- The tip of a log grapple's narrower jaw. It digs under logs and ties the jaw's two tines together.
- Datum: the middle of the blade's front edge.
- The tines are 25 mm thick, with outer faces 436 mm apart. Their tips end 56 mm behind the front edge.
- The tip passes between the other jaw's plates, which are 470 mm apart.
- Load: 24 kN on the edge, nearly in the blade's own plane.
- It scrapes through bark, grit and stones.
- 120 a year.

Grit decides the material: 450 HB wear plate, 15 mm thick, laser cut. Ahead of the tines the blade is the full 436 mm wide, so its shoulders cover the tine tips and take the wear. That leaves 17 mm to the other jaw on each side.

Behind the shoulders it narrows to fit between the tines and runs back 124 mm in the middle and 148 mm beside them, for a longer weld. As a beam across the 386 mm gap it sees 24,000 × 386 / 4 / (15 × 124² / 6) = 60 MPa.

The edge is straight over the middle 218 mm and falls back 30 mm to rounded corners, so the middle enters the pile first. A small bevel, 6 × 3.5 mm, is milled on the inner face. The edge stays 11.5 mm thick, because a sharp one would chip.

CAD program (CadQuery, mm):

```python
"""Inner blade."""

import math
import cadquery as cq

INNER_JAW_X = 218
TINE_T = 25
INNER_SHAPE = {"deep": 124, "heel": 148}
BLADE_T, BLADE_SHOULDER, BLADE_TAPER, BLADE_CORNER = 15, 56, 30, 24
BLADE_FLAT, BLADE_FLARE, BLADE_FLARE_R = 0.5, 80, 80  # the straight edge is half the width
BEVEL_W, BEVEL_ANGLE = 6, 30


def both_sides(*corners):
    """Corners on the right, then their mirror images in the opposite order."""
    return [*corners, *[(-c[0], *c[1:]) for c in reversed(corners) if c[0]]]


def blade_edge(half):
    """The corners of a blade's edge, from right to left."""
    return both_sides((half, -BLADE_TAPER, BLADE_CORNER), (round(half * BLADE_FLAT), 0))


def blade_outline(shape, half):
    """The corners (x, y) or (x, y, radius) of a blade, anticlockwise."""
    web = half - TINE_T
    low = [(web - BLADE_FLARE, -shape["deep"], BLADE_FLARE_R), (web - 6, -shape["heel"]), (web, -shape["heel"]), (web, -BLADE_SHOULDER), (half, -BLADE_SHOULDER)]
    return both_sides(*low, *blade_edge(half)[:2])


shape = INNER_SHAPE
half = INNER_JAW_X

outline = blade_outline(shape, half)
plate = cq.Workplane("XY").polyline([c[:2] for c in outline]).close().extrude(BLADE_T)
for x, y, radius in [c for c in outline if len(c) > 2]:
    plate = plate.edges(cq.selectors.NearestToPointSelector((x, y, BLADE_T / 2))).fillet(radius)

rise = BEVEL_W * math.tan(math.radians(BEVEL_ANGLE))
corners = [c[:2] for c in blade_edge(half)]
for a, b in zip(corners, corners[1:]):
    way = (cq.Vector(*b, 0) - cq.Vector(*a, 0)).normalized()
    bevel = (
        cq.Workplane(cq.Plane(origin=(*a, BLADE_T), xDir=(-way.y, way.x, 0), normal=way))
        .polyline([(-BEVEL_W, -2 * rise), (BEVEL_W, 0), (-BEVEL_W, 0)])
        .close()
        .extrude(2 * half, both=True)
    )
    plate = plate.cut(bevel)

result = plate
```
